A robot arm's hub is clamped to a 32 mm shaft by a double-cone locking assembly. This part presses on the front cone. Distances are from that cone's outer face.

- The cone's face is a ring from 34 to 58 mm diameter, flush with the shaft's end, with ten 5.5 mm holes on a 46 circle.
- Ten M5 class 12.9 screws pass through this part and the front cone into the rear one, and pull 90 kN in all.
- The cone sits in a 60 mm bore, 4.5 mm below the end of the 84 mm hub. The part must never bear on the hub, or the cones stay loose.
- It must not press on the shaft's end, and the M12 thread there must stay reachable.
- Cover the hub's open end against dust. A moving hose passes outside, so nothing may stand more than 10 mm out of the hub and no screw head may catch it.
- 300 needed yearly.

Each screw pulls 9 kN. Under an M5 head that is 9000 N on 33 mm², or 273 MPa, which is about where 6061-T6 yields. So the flange is 7075-T6, turned from a sawn slug and then drilled.

A 59.5 mm boss enters the hub's bore and bears on the cone. The part is 9 mm long, and its 3 mm rim, as wide as the hub, covers the open end while staying 1.5 mm off it when the screws are tight. That gap shows the fitter that the force goes into the cones.

The counterbores are 5.5 mm deep, so the 5 mm heads lie below the surface and 3.5 mm of metal is left under them. A 33 mm relief, 1.5 mm deep, keeps the flange off the shaft's end, and the 28 mm bore leaves the M12 thread open. The whole stands 4.5 mm out of the hub.

The part in FreeCAD (millimetres):

```python
"""Thrust flange. z = 0 is its outer face; its boss bears on the front locking cone, and nothing else of it touches."""

import math
import FreeCAD as App
import Part
from FreeCAD import Vector

CLEARANCE = {3: 3.4, 4: 4.5, 5: 5.5, 8: 9, 10: 11}
COUNTERBORE = {3: 6, 4: 8, 5: 9, 8: 15, 10: 17}
LEAD_IN = 0.5
CHAMFER = 1
SHAFT_D = 32
SHAFT_L = 70
HUB_D = 84
HUB_HALF = 39
HUB_OUTER = -35.5
THRUST_T, THRUST_GAP, THRUST_BORE = 3, 1.5, 28       # the gap is what is left when the screws are tight
HUB_SCREWS, HUB_PCD, HUB_SCREW_SINK = 10, 46, 5.5
LOCK_D = 60
THRUST_FACE, LOCK_AT = HUB_OUTER - THRUST_GAP - THRUST_T, HUB_HALF - SHAFT_L
THRUST_L = LOCK_AT - THRUST_FACE
THRUST_LIP = THRUST_L - THRUST_GAP                   # the lip that covers the shaft's end
THRUST_BOSS_D, THRUST_ROOM_D = LOCK_D - 0.5, SHAFT_D + 1


def polar(radius, angle):
    return radius * math.cos(math.radians(angle)), radius * math.sin(math.radians(angle))


def circle_of(pcd, count, start=0):
    return [polar(pcd / 2, start + 360 * i / count) for i in range(count)]


def half_section(*points):
    """Half the section of a round piece, as (radius, z), to revolve about Z."""
    corners = [Vector(r, 0, z) for r, z in points]
    return Part.Face(Part.makePolygon(corners + corners[:1]))


def sunk(size, sink, through):
    """The room of a counterbored screw hole that goes up from z = 0."""
    head = Part.makeCylinder(COUNTERBORE[size] / 2, sink)
    return head.fuse(Part.makeCylinder(CLEARANCE[size] / 2, through)).removeSplitter()


HUB_HOLES = circle_of(HUB_PCD, HUB_SCREWS)

boss, room = THRUST_BOSS_D / 2, THRUST_ROOM_D / 2
flange = half_section(
    (THRUST_BORE / 2, 0), (HUB_D / 2 - CHAMFER, 0), (HUB_D / 2, CHAMFER), (HUB_D / 2, THRUST_T), (boss, THRUST_T),
    (boss, THRUST_L - LEAD_IN), (boss - LEAD_IN, THRUST_L), (room, THRUST_L), (room, THRUST_LIP), (THRUST_BORE / 2, THRUST_LIP)
).revolve(Vector(0, 0, 0), Vector(0, 0, 1), 360)
hole = sunk(5, HUB_SCREW_SINK, THRUST_L)
flange = flange.cut([hole.translated(Vector(x, y, 0)) for x, y in HUB_HOLES])

result = flange
Part.show(result)
```
